Two of these blades make one anticlockwise propeller of a heavy-lift drone. Together they must lift 94 N in hover at 2,760 rpm, and 200 N at 4,000 rpm for at most 8 N m. Each folds on a bolt 41 mm from the rotor's axis, in a 12 mm gap between washers. An aluminium bush, 16 mm across and 12 mm high, turns on the bolt. At mid-height it has a 3 mm flange, 24 mm across, which runs out into a pierced tang that ends 31.5 mm from the bolt's axis, 8° forward of the bolt's radius. The tip must stay within 450 mm of the rotor's axis. Both blades of a pair must balance, outdoors and in rain; 120 a year.

Equal weight matters as much as shape, so the blade is injection-moulded in PA6-GF30 and paired by weight. It is moulded round the bush, and the plastic locks through the tang's holes.

The tip lies 379 mm from the bolt, for an 840 mm propeller. The chord is widest near the root, at 77 mm, and the twist falls from about 18° there to 7° near the tip, as the air meets the blade faster. The camber's crest lies forward, so that lift does not untwist the blade.

At full speed I estimate a pull of 3 kN. The root is a 32 mm eye, 12 mm thick; beside the bush and its flange 168 mm² of plastic remain, so the mean stress is 18 MPa. The eye is drafted from the parting, and the trailing edge keeps a 0.8 mm land.

The model, in build123d:

```python
"""Propeller blade. A pull of 3 kN makes 18 MPa in eye and neck, less the share that the bush's tang takes."""

from functools import cache
from math import acos, copysign, cos, degrees, pi, radians, sin, sqrt
from build123d import *

BLADE_BOLT_HOLE = 6.03
BLADE_ROOT_D = 32
BLADE_ROOT_T = 12
BLADE_BUSH_D = 16
TANG_D, TANG_T, TANG_L, TANG_TIP_D, TANG_ANGLE, TANG_HOLES = 24, 3, 27, 9, 8, [(14.5, 7), (23.5, 5)]
BLADE_ROWS = [  # from the bolt: leading and trailing edge, thickness, heights of both edges, camber
    (0, 13, -13, 10, 0, 0, 0), (15, 15, -16, 9, 0.3, -0.3, 0), (35, 20, -30, 6, 3, -8, 1), (65, 27, -46, 5.4, 7, -17, 3),
    (110, 28, -45, 4.7, 7.5, -12.5, 4), (170, 26, -41, 4, 8, -6.5, 4), (240, 22, -35, 3.3, 9, -0.5, 3.3),
    (310, 16, -28, 2.6, 11.5, 5, 2.4), (355, 8, -22, 2, 12.8, 9.2, 1.4), (379, -5, -15, 1.4, 13, 12, 0)]
CAMBER_LEAD = 0.35  # brings the camber's crest forward: the lift's moment then outweighs the camber's, and the blade loses no pitch under load


def polar(r, angle):
    return r * cos(radians(angle)), r * sin(radians(angle))


def holes(points, d):
    """Round holes in the sketch being built."""
    with Locations(*points):
        Circle(d / 2, mode=Mode.SUBTRACT)


def outline(points, radius=0):
    """A polygon that faces up, with rounded corners."""
    area = sum(a[0] * b[1] - a[1] * b[0] for a, b in zip(points, [*points[1:], points[0]]))
    with BuildSketch() as sketch:
        Polygon(*(points if area > 0 else points[::-1]), align=None)
        if radius:
            fillet(sketch.vertices(), radius)
    return sketch.sketch


def turned(points, axis=Axis.Z):
    """Revolves a profile of (radius, place along the axis)."""
    revolve(Plane.XZ * outline(points if axis == Axis.Z else [p[::-1] for p in points]), axis)


@cache
def make_root_bush():
    """It turns on the bolt's shoulder. The blade is moulded round it, and through the holes of its tang"""
    with BuildPart() as part:
        with BuildSketch():
            Circle(TANG_D / 2)
            with Locations((TANG_L, 0)):
                Circle(TANG_TIP_D / 2)
            flank = degrees(acos((TANG_D - TANG_TIP_D) / (2 * TANG_L)))
            (x0, y0), (x1, y1) = polar(TANG_D / 2, flank), polar(TANG_TIP_D / 2, flank)
            add(outline([(x0, y0), (TANG_L + x1, y1), (TANG_L + x1, -y1), (x0, -y0)]))
            for x, d in TANG_HOLES:
                holes([(x, 0)], d)
        extrude(amount=TANG_T / 2, both=True)
        Cylinder(BLADE_BUSH_D / 2, BLADE_ROOT_T)
        Hole(BLADE_BOLT_HOLE / 2)
    return part.part


def aerofoil(x, lead, trail, thick, z_lead, z_trail, camber):
    """A cambered NACA four-digit section with a land of 0.8 at its trailing edge."""
    points = []
    for k in range(-10, 11):
        u = 1 - cos(k * pi / 20)
        half = 5 * (thick - 0.24) * (0.2969 * sqrt(u) - 0.126 * u - 0.3516 * u**2 + 0.2843 * u**3 - 0.1036 * u**4) + 0.4 * u
        arch = 4 * camber * u * (1 - u) * (1 + CAMBER_LEAD * (0.5 - u))
        points.append(Vector(x, lead + (trail - lead) * u, z_lead + (z_trail - z_lead) * u + arch + copysign(half, k)))
    return Face(Wire([Edge.make_spline(points, parameters=list(range(21))), Edge.make_line(points[-1], points[0])]))


def blade_form():
    r, h = BLADE_ROOT_D / 2, BLADE_ROOT_T / 2
    with BuildPart() as form:
        loft([aerofoil(*row) for row in BLADE_ROWS])
        turned([(0, -h), (r - 0.1, -h), (r, 0), (r - 0.1, h), (0, h)])  # drafted from the parting
    return form.part


with BuildPart() as part:
    add(blade_form())
    add(Rot(0, 0, TANG_ANGLE) * make_root_bush(), mode=Mode.SUBTRACT)
    Hole(BLADE_BUSH_D / 4)

result = part.part
```
